We need a pipe that leads a robot's cables up through its hollow base reducer and keeps them out of the grease. It turns with the reducer's output and carries no load worth counting.

Heights are from the output's underside, upward:
- Output: bore Ø100.1 from 0 to 58, with lead-ins at both ends. Four M6 holes, 12 deep, on Ø128 from 14°. The underside is free out to Ø280.
- A sleeve with a Ø104 bore spins round the pipe from 64 to 169, at up to 1,450 rpm.
- Turret: bore Ø100 from 172 to 190, with a lead-in below. The pipe must end above 190, so that water on the deck can't run in.
- A plastic cable bush with an Ø88.1 spigot, 22 long, is pressed into each end.

Grease must not pass either bore. The pipe goes in from below. 400 a year.

The bushes set the bore at Ø88 and the two seats set the outside at Ø99.94, which leaves a 6 mm wall and 2 mm of air to the spinning sleeve. I turn it from S355 hollow bar, which saves boring out a solid core, though much of the outside is cut away to leave the flange.

Each seat gets an O-ring groove 4 wide and 2.4 deep, 16 and 182 above the output's underside. A 3 mm cord is squeezed there by about a fifth, and 3.6 mm of wall remains under the groove. The upper ring has to pass right through the lower bore on its way in, which the lead-ins allow.

An Ø144 × 8 flange at the bottom takes the four screws through 6.6 mm holes. The pipe is 206 long and ends 8 above the turret's bore. Both mouths open to Ø91 over 1.5 mm, to start the bushes.

The part in build123d (millimetres):

```python
"""Cable pipe. z = 0 is the flange's underside, 8 below the output's underside."""

import math
from typing import NamedTuple
from build123d import *

class Holes(NamedTuple):
    """Like holes in a face that looks along way. kind: drill, ream, pin (reamed to its floor) or tap;
    head: a counterbore (across, deep); flat: a flat-bottomed drill, where the wall has no room for a point."""
    name: str
    way: str
    level: float
    spots: list
    d: float
    depth: float
    kind: str = "drill"
    head: tuple = ()
    flat: bool = False


class Seat(NamedTuple):
    """A bored seat from its mouth at level down to floor; opening is the hole that the floor already has."""
    name: str
    way: str
    level: float
    floor: float
    d: float
    opening: float = 0
    at: tuple = (0, 0)
    lead: float = 0.5
    island: bool = False  # something stands inside the opening
    ground: bool = False
    slope: float = 45  # of the lead-in, against the axis


class Turned(NamedTuple):
    """Steps (diameter, up to z) or tapers (diameter, diameter, up to z) from z = 0, outside and inside."""
    outside: list
    inside: list = ()


def polar(radius, angles, at=(0, 0)):
    return [(at[0] + radius * math.cos(math.radians(a)), at[1] + radius * math.sin(math.radians(a))) for a in angles]


def circle_of(count, d, start=0.0, at=(0, 0)):
    return polar(d / 2, [start + 360 * k / count for k in range(count)], at)


def grooved(d, play, middle):
    """The steps of a spigot up to the far side of its O-ring groove."""
    return [(d - play, middle - GROOVE_WIDTH / 2), (d - 2 * GROOVE_DEPTH, middle + GROOVE_WIDTH / 2)]


PITCH = {4: 0.7, 5: 0.8, 6: 1, 8: 1.25, 10: 1.5, 12: 1.75, 16: 2, 20: 2.5}
CLEAR = {4: 4.5, 5: 5.5, 6: 6.6, 8: 9, 10: 11, 12: 13.5, 16: 17.5, 20: 24}
EDGE = 0.5  # chamfer on turned edges
RUN_PLAY = 0.06
GROOVE_DEPTH = 2.4
GROOVE_WIDTH = 4
PIPE_SCREWS = circle_of(4, 128, 14)
PIPE_FLANGE = 8
PIPE_SEALS = (24, 190)
PIPE_LENGTH = 206
PIPE_BORE = 88
CABLE_PIPE = Turned([(144, PIPE_FLANGE), *[step for z in PIPE_SEALS for step in grooved(100, RUN_PLAY, z)],
                     (100 - RUN_PLAY, PIPE_LENGTH)], [(91, PIPE_BORE, 1.5), (PIPE_BORE, PIPE_LENGTH - 1.5), (PIPE_BORE, 91, PIPE_LENGTH)])
PIPE_HOLES = Holes("flange screws", "-z", 0, PIPE_SCREWS, CLEAR[6], PIPE_FLANGE + 1)
ADD = Mode.ADD
CUT = Mode.SUBTRACT
DRILL_POINT = 0.3  # of the diameter, at 118 degrees


def point(axis, level, at=(0, 0)):
    place = list(at)
    place.insert("xyz".index(axis[-1]), level)
    return Vector(place)


def unit(way):
    return point(way, -1 if way[0] == "-" else 1)


def stand(way, level=0, at=(0, 0), turn=0):
    """The place of a round piece whose own z looks along way."""
    return Plane(point(way, level, at), x_dir=point(way, 0, (1, 0)), z_dir=unit(way)).location * Rot(Z=turn)


def revolved(profile, angle=360):
    """A profile of (radius, z) turned about z."""
    return Solid.revolve(Face(Wire.make_polygon([(r, 0, z) for r, z in profile])), angle, Axis.Z)


def spun(axis, profile, at=(0, 0), mode=ADD):
    """A profile of (radius, level) turned about the axis."""
    return add(stand(axis, 0, at) * revolved(profile), mode=mode)


def drilled(holes):
    """Diameter and depth of the drill that comes first."""
    if holes.kind == "tap":
        return round(holes.d - PITCH[holes.d] + 0.01, 1), holes.depth + (2 if holes.flat else 3) * PITCH[holes.d]
    d = holes.d - 0.3
    return {"ream": (d, holes.depth + 2), "pin": (d, holes.depth - DRILL_POINT * d), "drill": (holes.d, holes.depth)}[holes.kind]


def machine(*cuts):
    """Takes seats and holes out of the piece."""
    for cut in cuts:
        if isinstance(cut, Seat):
            r, depth = cut.d / 2, abs(cut.level - cut.floor)
            mouth = [(r + cut.lead, 0), (r, -cut.lead / math.tan(math.radians(cut.slope)))] if cut.lead else [(r, 0)]
            inner = (cut.opening / 2 - 1) * cut.island
            add(stand(cut.way, cut.level, cut.at) * revolved([(inner, 0), *mouth, (r, -depth), (inner, -depth)]), mode=CUT)
        elif isinstance(cut, Holes) and cut.kind == "pin":
            machine(*[Seat(cut.name, cut.way, cut.level, cut.level + cut.depth, cut.d, at=at, lead=0) for at in cut.spots])
        elif isinstance(cut, Holes):
            d, depth = drilled(cut)
            steps = [step for step in (cut.head, cut.kind != "drill" and (cut.d, cut.depth), d and (d, depth)) if step]
            profile = [(0, 0)]
            for across, deep in steps:
                profile += [(across / 2, profile[-1][1]), (across / 2, -deep)]
            tool = revolved([*profile, (0, profile[-1][1] - DRILL_POINT * d * (not cut.flat))])
            add([stand(cut.way, cut.level, at) * tool for at in cut.spots], mode=CUT)


def contour(steps, bore=False):
    """The (radius, z) line of a turned outside or bore, with its edges chamfered."""
    sign, line, z = -1 if bore else 1, [], 0
    for k, step in enumerate(steps):
        first, last, end = step[0] / 2, step[-2] / 2, step[-1]
        before = sign * (first - steps[k - 1][-2] / 2) if k else EDGE
        after = sign * (last - steps[k + 1][0] / 2) if k + 1 < len(steps) else EDGE
        a, b = (min(EDGE, max(rise, 0)) if first == last > 0 else 0 for rise in (before, after))
        line += [(first - sign * a, z), (first, z + a), (last, end - b), (last - sign * b, end)]
        z = end
    return [p for k, p in enumerate(line) if not k or math.dist(p, line[k - 1]) > 1e-6]


def turn(shape):
    outside = contour(shape.outside)
    inside = contour(shape.inside or [(0, outside[-1][1])], bore=True)
    return spun("z", outside + inside[::-1])


with BuildPart() as pipe:
    turn(CABLE_PIPE)
    machine(PIPE_HOLES)

result = pipe.part
```
